Design the piece that clamps a fixed wheel axle up into its carrier and stops it from turning. The axle is 15 mm in diameter with a flat on its underside, 6 mm below the centre, 9 mm wide and 20 mm long. The aluminium carrier above it ends in a face 26 mm along the axle by 44 mm across, 0.5 mm higher than the flat, with four M6 threads on 13 mm centres along the axle and 28 mm across it, each tightened to 6 N m. A motor in the wheel reacts on the axle with up to 14 N m. The wheel turns 2 mm beyond the carrier's outer face. Yearly need: 600, for indoor robots.

The cap bears on the flat alone. The 0.5 mm gap to the carrier stays open, so all the screws' force reaches the axle. Four M6 at 6 N m give about 5 kN each, 20 kN in all. The flat's half width of 4.5 mm turns that into 90 N m before the axle could roll, against 14 N m.

That force also bends the cap between its screw rows: 10 kN × 11.75 mm = 118 N m. On a section 26 mm wide and 14 mm thick this is 138 MPa, half the yield of 6061-T6. At 10 mm thick it would be about 270 MPa, at yield.

It is a milled block, 26 x 44 x 14 mm, flush with the carrier so that it clears the wheel. It has four 6.6 mm holes and 2 mm corner radii, and is tumbled.

The model, in CadQuery:

```python
"""Axle cap. z = 0 bears on the axle's flat."""

import cadquery as cq

CLEAR = {2.5: 2.9, 3: 3.4, 4: 4.5, 5: 5.5, 6: 6.6}  # clearance holes
CARRIER_T = 26
TONGUE_W = 44
CAP_T = 14
CLAMP_SCREWS = (13, 28)

result = (
    cq.Workplane("XY")
    .box(CARRIER_T, TONGUE_W, CAP_T, centered=(True, True, False))
    .translate((0, 0, -CAP_T))
    .edges("|Z")
    .fillet(2)
    .faces(">Z")
    .workplane(origin=(0, 0, 0))
    .rarray(*CLAMP_SCREWS, 2, 2)
    .hole(CLEAR[6])
)
```
